Needed: eight a year, two per printer, to hold the driven end of a ball screw in an enclosed slide. x = 0 is where the side covers start, z = 0 the mounting face; the screw runs at z = 29.

- Two angular contact bearings, 8 × 22 × 7 mm, side by side. They end at x = -10 and stand 2 mm out toward the motor, where they centre the coupling housing.
- The coupling housing seats at x = -22 and is 57 mm high, with M4 screws at y = ±13.5, z = 9 and 49.
- Slide base at x = 10: a trough 35 mm wide with its floor at z = 6.5, and M4 threads at y = ±22, z = 14.
- Side covers, 53 mm apart inside: M3 at x = 5, z = 6 and 40.
- A sealing strip, 26 mm wide, is clamped at z = 47 with two M3 screws, at x = -4, y = ±4.
- An M4 stop screws in at y = 13, z = 29, facing the slide.
- Thrust: up to 500 N.

Everything here hangs on one bore being in line with the slide. The block is milled from aluminium 6061-T6 and anodised, with the bearing seat reamed to 22 mm and 12 mm deep. Two bearings are 14 mm long, so they stand out by the 2 mm that the housing needs. Behind them a 16 mm hole leaves a shoulder. The outer ring's face touches it only from 18.2 to 22 mm across, so it sees 500 / 120 mm² = 4.2 MPa.

A 10 mm spigot, 53 mm wide, goes under the covers and takes their screws. At its end a 2 mm tongue with a chamfer drops between the base's ribs and sets the block sideways. The two M4 tie screws sit in counterbores 17 mm deep, so their heads stay clear of the housing.

The body is 56 mm wide and slopes down toward the slide, with a recess in its top for the strip's clamp.

The model, in CadQuery:

```python
"""Bearing block."""

import math
import cadquery as cq

PITCH = {3: 0.5, 4: 0.7, 5: 0.8, 6: 1, 8: 1.25}  # ISO metric coarse
CLEARANCE = {3: 3.4, 4: 4.5, 5: 5.5, 6: 6.6, 8: 9}  # ISO 273, medium
LEAD_IN = 0.4
SLOT_PLAY = 0.06  # of a rail, carriage or tongue between milled shoulders


def tapped(body, face, spots, m):
    """Blind threads into a face; spots end at the given depth.

    A blind thread is drilled three pitches deeper at its core size."""
    points, depth = spots
    return (
        body.copyWorkplane(face)
        .pushPoints(points)
        .hole(m, depth)
        .pushPoints(points)
        .hole(round(m - PITCH[m], 1), depth + 3 * PITCH[m])
    )


def both(half, middle=0):
    return (middle - half, middle + half)


MODULE_W = 56
MODULE_H = 47
HOUSING_H = 57
SCREW_Z = 29
COVER_T = 1.5
SLOT_W = 20
TAPE_T = 0.5
COVER_H = MODULE_H - TAPE_T
INNER_W, INNER_H = MODULE_W - 2 * COVER_T, COVER_H - COVER_T
FLOOR_T = 6.5
RIB_W = 9
TROUGH_W = INNER_W - 2 * RIB_W
RIB_Y, TIE_Z = (INNER_W - RIB_W) / 2, 14
BLOCK_L, SPIGOT_L, BLOCK_SLOPE, BLOCK_BEVEL = 22, 10, 9, 3
TONGUE_L, TONGUE_W, TONGUE_Z, TONGUE_R = 2, TROUGH_W - SLOT_PLAY, (FLOOR_T + SLOT_PLAY / 2, 15), 2
BEARINGS = {708: (8, 22, 7, 12.5), 626: (6, 19, 6, 10.2), 623: (3, 10, 4, 5.2)}  # bore, outside, width, inner ring
BEARING_PROUD = 2  # the fixed bearings also centre the coupling housing
FIXED_X = -BLOCK_L - BEARING_PROUD
SHOULDER_X = FIXED_X + 2 * BEARINGS[708][2]
CHANNEL_W = 29
CLAMP_L = 8
CLAMP_BOLTS = 4
CLAMP_RECESS, RECESS_R = (-CLAMP_L - 0.5, 4), 2.7
BUFFER_Y = 13
BUFFER_STUD = 10
SIDE_SCREW_Z = (6, 40)
HOUSING_BOLTS = (both(13.5), both(20, SCREW_Z))
PAD_R = 3.2
COVER_R = COVER_T + 0.5


def bevelled(width, bevel):
    half = [(width / 2, 0), (width / 2, HOUSING_H - bevel), (width / 2 - bevel, HOUSING_H)]
    return [*half, *((-x, y) for x, y in half[::-1])]


def spigot():
    """What lies under the side covers: a pad for the strip, and a tongue that registers between the base's ribs."""
    pad_y = SLOT_W / 2 - math.sqrt(PAD_R**2 - (INNER_H + PAD_R - MODULE_H) ** 2)
    pad = (
        cq.Workplane("YZ")
        .lineTo(INNER_W / 2, 0)
        .lineTo(INNER_W / 2, INNER_H - COVER_R)
        .tangentArcPoint((INNER_W / 2 - COVER_R, INNER_H), relative=False)
        .lineTo(SLOT_W / 2, INNER_H)
        .tangentArcPoint((pad_y, MODULE_H), relative=False)
        .lineTo(0, MODULE_H)
        .mirrorY()
        .extrude(SPIGOT_L)
    )
    tongue = (
        cq.Workplane("YZ", origin=(SPIGOT_L, 0, sum(TONGUE_Z) / 2))
        .rect(TONGUE_W, TONGUE_Z[1] - TONGUE_Z[0])
        .extrude(TONGUE_L)
        .edges("|X")
        .fillet(TONGUE_R)
        .faces(">X")
        .edges()
        .chamfer(LEAD_IN)
    )
    return pad.union(tongue)


block = cq.Workplane("YZ").polyline(bevelled(MODULE_W, BLOCK_BEVEL)).close().extrude(-BLOCK_L)
slope = (
    cq.Workplane("XZ")
    .polyline([(0, HOUSING_H), (-BLOCK_SLOPE, HOUSING_H), (0, HOUSING_H - BLOCK_SLOPE)])
    .close()
    .extrude(MODULE_W, both=True)
)
# recess for the strip's clamp
recess = (
    cq.Workplane("XY", origin=(sum(CLAMP_RECESS) / 2, 0, MODULE_H))
    .rect(CLAMP_RECESS[1] - CLAMP_RECESS[0], CHANNEL_W)
    .extrude(HOUSING_H - MODULE_H)
    .edges("|Z")
    .fillet(RECESS_R)
)
part = block.cut(slope).union(spigot()).cut(recess)

# bearing seat, screw and base bolts; points on this face are (z, y)
back = cq.Workplane("ZY", origin=(-BLOCK_L, 0, 0))
seat_d = BEARINGS[708][1]
part = (
    part.copyWorkplane(back)
    .pushPoints([(SCREW_Z, 0)])
    .cskHole(seat_d, seat_d + 2 * LEAD_IN, 90, depth=SHOULDER_X + BLOCK_L)
    .pushPoints([(SCREW_Z, 0)])
    .hole(16)
    .pushPoints([(TIE_Z, y) for y in both(RIB_Y)])
    .cboreHole(CLEARANCE[4], 8, 17)
)

# housing
part = tapped(part, back, ([(z, y) for y in HOUSING_BOLTS[0] for z in HOUSING_BOLTS[1]], 9), 4)
# buffer
front = cq.Workplane("YZ", origin=(SPIGOT_L, 0, 0))
part = tapped(part, front, ([(BUFFER_Y, SCREW_Z)], BUFFER_STUD + 1.5), 4)
# clamp
top = cq.Workplane("XY", origin=(-CLAMP_L / 2, 0, MODULE_H))
part = tapped(part, top, ([(0, y) for y in both(CLAMP_BOLTS)], 6), 3)
# left cover
left = cq.Workplane("ZX", origin=(SPIGOT_L / 2, INNER_W / 2, 0))
part = tapped(part, left, ([(z, 0) for z in SIDE_SCREW_Z], 5.5), 3)
# right cover
right = cq.Workplane("XZ", origin=(SPIGOT_L / 2, -INNER_W / 2, 0))
part = tapped(part, right, ([(0, z) for z in SIDE_SCREW_Z], 5.5), 3)

result = part
```
